- Base of a round robot vacuum, 335 mm across; every module stands on it. 60,000 a year.
- Datum: floor under the axle's middle; y forward.
- Wheel arms: pivots at y = 55.2, z = 34. Journals: 28.2 mm at x = ±102 to 107, 8 mm at x = ±140.4 to 143.4, outside an 11 mm shoulder. Tyres 68 mm, x = ±107 to 123, y = 0.
- Floating cleaning head with its gearbox, x = -102 to 96: 4.4 mm pivots at x = ±59 to 63.5, y = 38, z = 19.
- Caster: 4 mm stem at y = 127, fork 39 mm across.
- Battery 135 × 37 × 19 mm, changed from below.
- Dust bin 120.4 mm wide, y = -52 to -142, leaves backwards.
- Bumper: slides back 4 mm on guides at (±33, 143).
- Top cover: fixing points at z = 52: (-88, 104), (77, 60), (±149.5, -11), (±80, -124).
- Other fixing points: scanner tray, z = 52.5: (±65.5, -50), (±65.5, -132); main board, z = 54: (-62, 62), (44, 62), (-14, 80), (14, 116), (-14, 138), (-62, 112); fan, z = 36: (-76, -46), (-96, -111); fan duct, z = 28: (-127.5, -74), (-76, -104); trim weight, z = 31.3: (±21.5, 148.5); side brush drive, z = 20.2: (89.8, 123.1), (79.2, 77.3), with its shaft at (94, 98); battery socket, z = 39.4: (-74, 58.5), (-74, 76.5).
- In the floor: charging pads at (±30, 112); 28 mm speaker at (105, -72); cliff sensors at radius 147, 34.5° and 145.5° from the x axis, and at radius 144, 67° and 113°.
- At the rim: bumper switches at (±151, 14.8), z = 26.8; wall sensor at 15.5° from the x axis, z = 53; the main board's two beacon receivers, which look forward at x = ±4, above z = 52; the fan's exhaust at 204.5°, z = 26 to 49.
- Modules are laid in from above; the caster and the charging pads come from below.
- Loads: 25 N of weight; 41 N of push with both wheels stalled.

So many seats in one piece suit an injection moulding, and ABS holds the bosses' threads and stays flat. Everything is drawn up or down, so the tool needs no slides. The arms' bearings are therefore half-bores of 28.5 and 8.3 mm, open at the top, for a separate cap to close.

The floor is 2.2 mm thick and lies 10 mm up; its edge slopes to 15.5 mm to ride over rug edges. An inner wall to z = 66 stiffens the rim, 2.4 mm thick at its root and 1.3 at the top because both faces have draft.

Wheel wells, battery well and caster well rise as closed ribs, which stiffen the floor where it is cut open. The bay for the bin is open at the rear. The top cover's screws sit in wells up to z = 50, so short screws reach it from below.

CAD program (build123d, mm):

```python
"""Chassis."""

import math
from functools import cache
from build123d import *

DRAFT = 0.6  # degrees, on every moulded wall
WALL = 2.2
PILOT, CLEAR = 2.3, 3.2  # holes for 2.9 thread-forming screws
SMALL_PILOT = 1.7
RADIUS = 167.5
UNDERSIDE = 10
SKIRT = 15.5
WAIST = 22
FLOOR = UNDERSIDE + WALL
BAND_ENDS = (221, 319)
GAP_REAR = -6.5
GAP_SLANT = 0.3
PANEL_AT = 204.5
INNER_R, INNER_TOP = 160.6, 66
FRAME_SCREWS, FRAME_JOINT = ((-88, 104), (77, 60), (-149.5, -11), (149.5, -11), (-80, -124), (80, -124)), 52
BATTERY_WELL = (-80.5, 55.5, 48, 87)
BATTERY_ROOF = 32.2
DOOR_SCREWS = ((-87, 78), (62, 58))
BATTERY_SOCKET, SOCKET_EARS, SOCKET_SEAT, DOOR_CUP = (-74, 67.5), (-9, 9), 39.4, 3.8
TRIM_Z = 31.3
TRIM_SCREWS = ((-21.5, 148.5), (21.5, 148.5))
BOARD_Z, BOARD_SCREWS = 54, ((-62, 62), (44, 62), (-14, 80), (14, 116), (-14, 138), (-62, 112))
DIVIDER_T = 2.4
CLIFF_SPOTS, WALL_SENSOR = ((147, 34.5), (144, 67), (144, 113), (147, 145.5)), (15.5, 50)  # radius and angle; angle and height
PAD = (30, 112)
PAD_SIZE = (12, 16)
PAD_TAB = (5, 7)
SPEAKER = (105, -72)
WHEEL_R = 34
WHEEL_GEARS = ((0.5, 12, 44), (0.6, 12, 48), (0.8, 12, 46))  # module, pinion, wheel: 56 to 1
FIRST_AT, SECOND_AT, AXLE_AT = (-sum(m * (a + b) / 2 for m, a, b in WHEEL_GEARS[:k]) for k in (1, 2, 3))
ARM_Y = -AXLE_AT
CASE_DEPTH = 12.4
HOOD = (103, 142.8, -38.4, 72.6)
HOOD_SCREWS = ((99, -33), (147, -27), (107, 77))
WHEEL_SLOT_END = 46.1
HOOD_DOWELS = ((123, -42.5), (115, 77))
ROLLER = (-12, 19)
HEAD_PIVOT = 38
HEAD_ARM = 57.5
HEAD_CAP_X = 68
CAP_DOWEL = 6.5
HEAD_DROP = 1.5
OUTLET = (37, 18, 38, -37.8)  # half width, bottom, top, end
PORT, HORN_END = (-49.2, -47.2), -45  # the wall that holds the outlet's bellows; the horns that end the head's float
BRUSH = (94, 98)
BRUSH_HEADING = 167
BRUSH_CASE_Z = 32.6
BRUSH_EARS = ((9.75, 23.5), (9.75, -23.5))
CASTER = (0, 127)
CASTER_WELL_R = 20.4
CASTER_ROOF = 29
CASTER_TOP = 41
BUMPER_POST = (33, 143)
CARRIER_Z = 19.6
BUMPER_SPRING = (123.5, 136.5)
BUMP_SWITCH = (151, 14.8, 26.8)
BIN_HALF = 60.2
BIN_FRONT = -52
BAY_END = -138
FAN_SCREWS = ((-76, -46), (-96, -111))
FAN_EAR_Z = 36
DUCT_SCREWS = ((-127.5, -74), (-76, -104))
TRAY_Z, TRAY_SCREWS = 52.5, ((-65.5, -50), (65.5, -50), (-65.5, -132), (65.5, -132))


def polar(r, angle, about=(0, 0)):
    return about[0] + r * math.cos(math.radians(angle)), about[1] + r * math.sin(math.radians(angle))


def tan(angle):
    return math.tan(math.radians(angle))


def corners(points):
    """A polygon, anticlockwise; a third number rounds that corner."""
    def outline(grow=0):
        at, runs = [Vector(*p[:2]) for p in points], []
        for k, p in enumerate(points):
            a, b = (at[k] - at[k - 1]).normalized(), (at[(k + 1) % len(at)] - at[k]).normalized()
            turn = math.atan2(a.cross(b).Z, a.dot(b))
            tip = at[k] + Vector(a.Y + b.Y, -a.X - b.X) * (grow / (1 + a.dot(b)))
            r = max(p[2] + math.copysign(1, turn) * grow, 0.3) if len(p) > 2 and p[2] else 0
            leg = r * math.tan(abs(turn) / 2)
            runs.append((tip - a * leg, tip + (b - a).normalized() * r * (1 / math.cos(turn / 2) - 1), tip + b * leg) if r else (tip,))
        edges = []
        for run, following in zip(runs, runs[1:] + runs[:1]):
            edges += [Edge.make_three_point_arc(*run)] if len(run) > 1 else []
            edges.append(Edge.make_line(run[-1], following[0]))
        return Wire(edges)
    return outline


def rect(x0, x1, y0, y1, r=0):
    (x0, x1), (y0, y1) = sorted((x0, x1)), sorted((y0, y1))
    return corners([(x0, y0, r), (x1, y0, r), (x1, y1, r), (x0, y1, r)])


def pad(x, y, w, h, r=0):
    return rect(x - w / 2, x + w / 2, y - h / 2, y + h / 2, r)


def disc(x, y, d):
    return lambda grow=0: Wire.make_circle(d / 2 + grow, Plane((x, y, 0)))


def belt(*circles):
    """The line drawn tight round circles (x, y, r), anticlockwise."""
    def outline(grow=0):
        ways = [math.degrees(math.atan2(b[1] - a[1], b[0] - a[0]) - math.acos((a[2] - b[2]) / math.dist(a[:2], b[:2]))) for a, b in zip(circles, circles[1:] + circles[:1])]
        edges = []
        for k, (a, b) in enumerate(zip(circles, circles[1:] + circles[:1])):
            sweep = (ways[k] - ways[k - 1]) % 360
            edges.append(Edge.make_three_point_arc(*(polar(a[2] + grow, ways[k] - sweep * f, a) for f in (1, 0.5, 0))))
            edges.append(Edge.make_line(polar(a[2] + grow, ways[k], a), polar(b[2] + grow, ways[k], b)))
        return Wire(edges)
    return outline


def bar(a, b, width):
    """A rib's outline from a to b, with round ends."""
    return belt((*a, width / 2), (*b, width / 2))


def sector(a0, a1, r=400):
    return corners([(0, 0), polar(r, a0), polar(r, (a0 + a1) / 2), polar(r, a1)])


def prism(outline, z0, z1, grow=0, draft=DRAFT):
    """The outline extruded from z0 to z1; it narrows on the way by the draft."""
    first = Pos(0, 0, z0) * outline(grow)
    if not draft:
        return Solid.extrude(Face(first), (0, 0, z1 - z0))
    return Solid.make_loft([first, Pos(0, 0, z1) * outline(grow - abs(z1 - z0) * tan(draft))], ruled=True)


def plate(outline, z0, z1, grow=0):
    return prism(outline, z0, z1, grow, 0)


def along_x(outline, x0, x1, grow=0, draft=0):
    """An outline in y and z, extruded along x."""
    return Plane.YZ * prism(outline, x0, x1, grow, draft)


def along_y(outline, y0, y1, grow=0, draft=0):
    """An outline in x and z, extruded along y."""
    return Plane.XZ * prism(outline, -y0, -y1, grow, draft)


def rod(at, d, z0, z1):
    return Solid.make_cylinder(d / 2, abs(z1 - z0), Plane((*at, min(z0, z1))))


def post(at, d, z0, z1):
    """A round boss or cored hole, d across at its tip z1, and wider toward its root z0."""
    radii = (d / 2 + abs(z1 - z0) * tan(DRAFT), d / 2)[::1 if z1 > z0 else -1]
    return Solid.make_cone(*radii, abs(z1 - z0), Plane((*at, min(z0, z1))))


def pilot(at, d, mouth, bottom):
    """A cored hole for a thread-forming screw: d across where the thread bites, and narrowing with the draft."""
    return post(at, d - 2 * (abs(bottom - mouth) - 4) * tan(DRAFT), mouth, bottom)


def peg(at, d, z0, z1):
    """A moulded dowel with a tapered tip at z1."""
    way = 1 if z1 > z0 else -1
    return turned([(0, z0), (d / 2, z0), (d / 2 - 0.03, z1 - way * 1.2), (d / 2 - 0.5, z1), (0, z1)][::way], at)


def turned(profile, at=(0, 0), start=0, end=360):
    """A profile of (r, z) revolved about an upright axis."""
    return Pos(*at) * Rot(0, 0, start) * Solid.revolve(Face(Plane.XZ * corners(profile)()), end - start, Axis.Z)


def ring(outline, t, z0, z1):
    """A closed rib, t thick at its root z0."""
    return prism(outline, z0, z1) - prism(outline, z0, z1, -t, -DRAFT)


def both(shape):
    return [shape, shape.mirror(Plane.YZ)]


def join(*shapes):
    add(list(shapes))


def cut(*shapes):
    add(list(shapes), mode=Mode.SUBTRACT)


def screw_posts(spots, z0, z1, small=False):
    """Bosses for thread-forming screws that come in at z1; a tall one is cored from its root."""
    way, (d, hole) = math.copysign(1, z1 - z0), (4.8, SMALL_PILOT) if small else (6.2, PILOT)
    tall = abs(z1 - z0) > 10 * hole
    join(*(post(at, d, z0, z1) for at in spots))
    cut(*(pilot(at, hole, z1, z1 - way * 11 if tall else z0) for at in spots), *(post(at, d - 2.6, z0 - way * 6, z1 - way * 13) for at in spots if tall))


BRUSH_CASE = Plane((*BRUSH, BRUSH_CASE_Z), x_dir=(*polar(1, BRUSH_HEADING), 0), z_dir=(0, 0, -1)).location
PANEL = Rot(0, 0, PANEL_AT)


def spot(frame, x, y, z=0):
    return tuple((frame * Pos(x, y, z)).position)


def mirrored(spots):
    return [(s * x, y) for s in (-1, 1) for x, y in spots]


BRUSH_POSTS = [spot(BRUSH_CASE, *at)[:2] for at in BRUSH_EARS]
SOCKET_SCREWS = [(BATTERY_SOCKET[0], BATTERY_SOCKET[1] + y) for y in SOCKET_EARS]


def rim_r(z):
    """The outside of the robot at height z."""
    return RADIUS - (z - SKIRT) * tan(0.7)


def half_plan(y, way):
    """All that lies ahead of (way 1) or behind (way -1) the gap at the bumper's ends."""
    line = [(-180, y - 13 * GAP_SLANT), (-140, y + 27 * GAP_SLANT), (140, y + 27 * GAP_SLANT), (180, y - 13 * GAP_SLANT), (180, way * 200), (-180, way * 200)]
    return corners(line[::way])


battery_well, hood_plan = rect(*BATTERY_WELL, 2), rect(*HOOD, 6.5)
door_plan = rect(BATTERY_WELL[0] - 11, BATTERY_WELL[1] + 11, BATTERY_WELL[2] - 2, BATTERY_WELL[3] + 2, 4)
cliff_places = [Rot(0, 0, a) * Pos(r, 0, FLOOR) for r, a in CLIFF_SPOTS]


def notch(outline, bottom):
    return prism(outline, INNER_TOP + 1, bottom)


def saddles():
    """The two bores that a wheel arm swings in, half in the chassis and half in the hood."""
    return [along_x(disc(ARM_Y, WHEEL_R, 28.5), HOOD[0] - 1, HOOD[0] + 4), along_x(disc(ARM_Y, WHEEL_R, 8.3), HOOD[1] - 4, HOOD[1] + 1)]


@cache
def make_chassis():
    lean, (px, py) = (INNER_TOP - SKIRT) * tan(DRAFT), BUMPER_POST
    with BuildPart() as chassis:
        # floor, chamfer and the inner wall behind bumper and band
        join(turned([(0, UNDERSIDE), (152, UNDERSIDE), (INNER_R, SKIRT), (INNER_R - lean, INNER_TOP), (INNER_R - 2.4 + lean, INNER_TOP), (INNER_R - 2.4, 16.6), (151.3, FLOOR), (0, FLOOR)]))
        # black skirts under the white sides
        skirt = turned([(159, SKIRT), (RADIUS, SKIRT), (rim_r(WAIST), WAIST), (rim_r(WAIST) - WALL + 0.2, WAIST), (RADIUS - WALL, 17.7), (159, 17.7)])
        join(*both(skirt & prism(sector(180, BAND_ENDS[0] - 0.1), SKIRT, 23) & prism(half_plan(GAP_REAR, -1), SKIRT, 23)))
        # open bay for the bin; notches for exhaust, receivers, wall sensor and the bumper's arms and screws
        cut(prism(rect(-74, 74, -180, BAY_END), 70, 9), PANEL * notch(rect(150, 163, -36, 34, 1), 24), notch(rect(-16, 16, 152, 170, 1), 52))
        cut(Rot(0, 0, WALL_SENSOR[0]) * notch(pad(160, 0, 10, 14.6), WALL_SENSOR[1]), *both(notch(rect(px - 8.4, px + 8.4, 150.5, 170, 1), 9)), *both(notch(rect(155, 170, BUMP_SWITCH[1] - 0.1, 31, 1), 9)))
        # the rib between the beacon receivers, and the pockets of the bumper's switches
        join(prism(bar((0, 149.7), (0, 158.4), DIVIDER_T), FLOOR, INNER_TOP) & turned([(0, FLOOR), (151.8, FLOOR), (159.4, 16), (159.4, 70), (0, 70)]))
        x, y, z = BUMP_SWITCH
        room = prism(rect(x - 3.05, x + 3.05, y - 6.6, y + 3), z + 5, FLOOR) - prism(rect(x - 0.9, x + 0.9, y - 8, y - 0.8), FLOOR, z - 6.4)
        join(*both(prism(rect(x - 4.7, x + 4.7, y - 8.3, y - 0.5), FLOOR - 0.1, z + 4) - room - prism(rect(x - 1.4, x + 1.4, y - 10, y - 5), z + 5, z - 5)))
        # wheel wells
        well = ring(hood_plan, 2.3, FLOOR, WHEEL_R).cut(*saddles()) + prism(bar((141.6, 69.4), (142.8, 70.2), 2.2), FLOOR + 2, WHEEL_R - 1)
        join(*both(well))
        cut(*both(plate(rect(HOOD[0] + 2.4, HOOD[1] - 2.4, HOOD[2] + 2.4, WHEEL_SLOT_END, 4), 9, FLOOR + 0.1)))
        screw_posts(mirrored(HOOD_SCREWS), FLOOR, WHEEL_R)
        join(*(post(at, 3.8, FLOOR, WHEEL_R) + peg(at, 2.6, WHEEL_R, WHEEL_R + 3.5) for at in mirrored(HOOD_DOWELS)))
        # battery well, open from below, with a rebate for its door
        join(prism(door_plan, FLOOR, FLOOR + 1.6, 2), prism(battery_well, FLOOR, BATTERY_ROOF + WALL, WALL), *(post(at, 11.6, FLOOR, UNDERSIDE + DOOR_CUP + 2) for at in DOOR_SCREWS))
        screw_posts(DOOR_SCREWS, FLOOR, 20, small=True)
        screw_posts(SOCKET_SCREWS, BATTERY_ROOF + 1, SOCKET_SEAT, small=True)
        cut(*(post(at, 8.1, 9, UNDERSIDE + DOOR_CUP) for at in DOOR_SCREWS))
        cut(prism(battery_well, UNDERSIDE, BATTERY_ROOF), plate(door_plan, 9, UNDERSIDE + 1.8), plate(pad(*BATTERY_SOCKET, 12, 6, 1), 30, 36), *(rod(at, SMALL_PILOT, 9, 20) for at in DOOR_SCREWS))
        # opening, pivot saddles and rests for the cleaning head, and the notched wall for its bellows
        cut(plate(corners([(-89.5, -42, 2), (89.5, -42, 2), (89.5, -25, 2), (99, -25, 2), (99, 0, 2), (89.5, 0, 2), (89.5, 17, 2), (-86, 17, 1), (-86, 23, 1), (-102.9, 23, 1), (-102.9, -28, 1), (-89.5, -28, 2)]), 9, FLOOR + 0.1))
        fork = prism(rect(HEAD_ARM + 1.7, HEAD_ARM + 5, HEAD_PIVOT - 6, HEAD_PIVOT + 5.5), FLOOR, ROLLER[1] + 2.3) - along_x(belt((HEAD_PIVOT, ROLLER[1], 2.3), (HEAD_PIVOT, 30, 2.45)), 50, 70)
        port = corners([(-OUTLET[0], OUTLET[1], 4), (OUTLET[0], OUTLET[1], 4), (OUTLET[0] + 0.3, 45), (-OUTLET[0] - 0.3, 45)])
        join(*both(fork), *both(prism(pad(HEAD_ARM, HORN_END + 1, 5, 2.4), FLOOR, ROLLER[1] - 1 - (HEAD_PIVOT - HORN_END) * tan(HEAD_DROP))), prism(rect(-44, 44, *PORT), FLOOR, 42) - along_y(port, -52, -45, 1.3))
        screw_posts(mirrored([(HEAD_CAP_X, HEAD_PIVOT)]), FLOOR, ROLLER[1] + 2.3)
        join(*(post(at, 3.4, FLOOR, ROLLER[1] + 2.3) + peg(at, 2.4, ROLLER[1] + 2.3, ROLLER[1] + 5.6) for at in mirrored([(HEAD_CAP_X + CAP_DOWEL, HEAD_PIVOT)])))
        # caster well and the bush for its stem
        join(post(CASTER, 2 * (CASTER_WELL_R + WALL), FLOOR, CASTER_ROOF + WALL), post(CASTER, 8.4, CASTER_ROOF, CASTER_TOP))
        cut(post(CASTER, 2 * CASTER_WELL_R, 9, CASTER_ROOF), post(CASTER, 4.12, CASTER_TOP + 1, CASTER_ROOF - 0.1))
        # posts for the trim weight, braced to the caster's well
        join(*(prism(bar(at, polar(CASTER_WELL_R + 1.2, 90 - math.copysign(45, at[0]), CASTER), 1.6), FLOOR, CASTER_ROOF) for at in TRIM_SCREWS))
        screw_posts(TRIM_SCREWS, FLOOR, TRIM_Z)
        # bumper posts, spring channels and the skids under the bumper's ends
        join(*both(prism(bar((151.5, 21), (151.5, 25), 2), FLOOR, CARRIER_Z - 0.1)))
        channel = prism(rect(px - 5, px + 5, BUMPER_SPRING[0] - 1.8, BUMPER_SPRING[1] - 4.6), FLOOR, 24.5) - prism(rect(px - 3.3, px + 3.3, BUMPER_SPRING[0] - 0.06, 140), 26, FLOOR)
        join(*both(channel + prism(rect(px - 0.9, px + 0.9, BUMPER_SPRING[0] - 1, BUMPER_SPRING[1] - 5), FLOOR, 17.6)), *both(post(BUMPER_POST, 9.4, FLOOR, CARRIER_Z - 0.1) + rod(BUMPER_POST, 6, FLOOR, WAIST + 0.15)))
        cut(*both(pilot(BUMPER_POST, PILOT, WAIST + 0.2, FLOOR - 0.8)))
        # walls and end stops of the bin's bay
        x = BIN_HALF + 1.1
        join(*(prism(bar((u, y0), (u, y1), 2.4), FLOOR, TRAY_Z) for u, y0, y1 in ((x - 0.1, -49, BAY_END + 2), (-x, -49, -52.5), (-x, -103.5, BAY_END + 2))), *both(prism(bar((48, BIN_FRONT + 1.1), (x, BIN_FRONT + 1.1), 2), FLOOR, 30)))
        # posts for tray, fan, duct, side brush drive and board
        join(*(prism(pad(u - math.copysign(2.2, u), v, 4.6, 5.8), FLOOR, TRAY_Z) for u, v in TRAY_SCREWS))
        screw_posts(TRAY_SCREWS, FLOOR, TRAY_Z)
        screw_posts(FAN_SCREWS, FLOOR, FAN_EAR_Z)
        screw_posts(DUCT_SCREWS, FLOOR, 28, small=True)
        screw_posts(BRUSH_POSTS, FLOOR, BRUSH_CASE_Z - CASE_DEPTH)
        screw_posts(BOARD_SCREWS[:3], BATTERY_ROOF + WALL, BOARD_Z)
        screw_posts(BOARD_SCREWS[3:5], CASTER_ROOF + WALL, BOARD_Z)
        screw_posts(BOARD_SCREWS[5:], FLOOR, BOARD_Z)
        # deep wells for the screws that draw the top frame down
        join(*(post(at, 10.6, FLOOR, FRAME_JOINT) for at in FRAME_SCREWS))
        cut(*(post(at, 7, 9, FRAME_JOINT - 2) + rod(at, CLEAR, 40, 60) for at in FRAME_SCREWS))
        # speaker seat and grille; windows for cliff sensors, side brush and the pads' tabs
        join(ring(disc(*SPEAKER, 31.6), 1.6, FLOOR, FLOOR + 4))
        cut(*(rod(polar(r, k * 360 / n, SPEAKER), 2.5, 9, 13) for r, n in ((4.5, 4), (9.5, 9)) for k in range(n)), rod(BRUSH, 15, 9, 13))
        cut(*(at * plate(pad(0, 0, 6.2, 14.2, 1), -3, 1) for at in cliff_places), *(plate(pad(x, y + s * (PAD_SIZE[1] / 2 - 0.5), PAD_TAB[0] + 0.4, 1.4), 9, 13) for x, y in mirrored([PAD]) for s in (-1, 1)))
    return chassis.part


result = make_chassis()
```
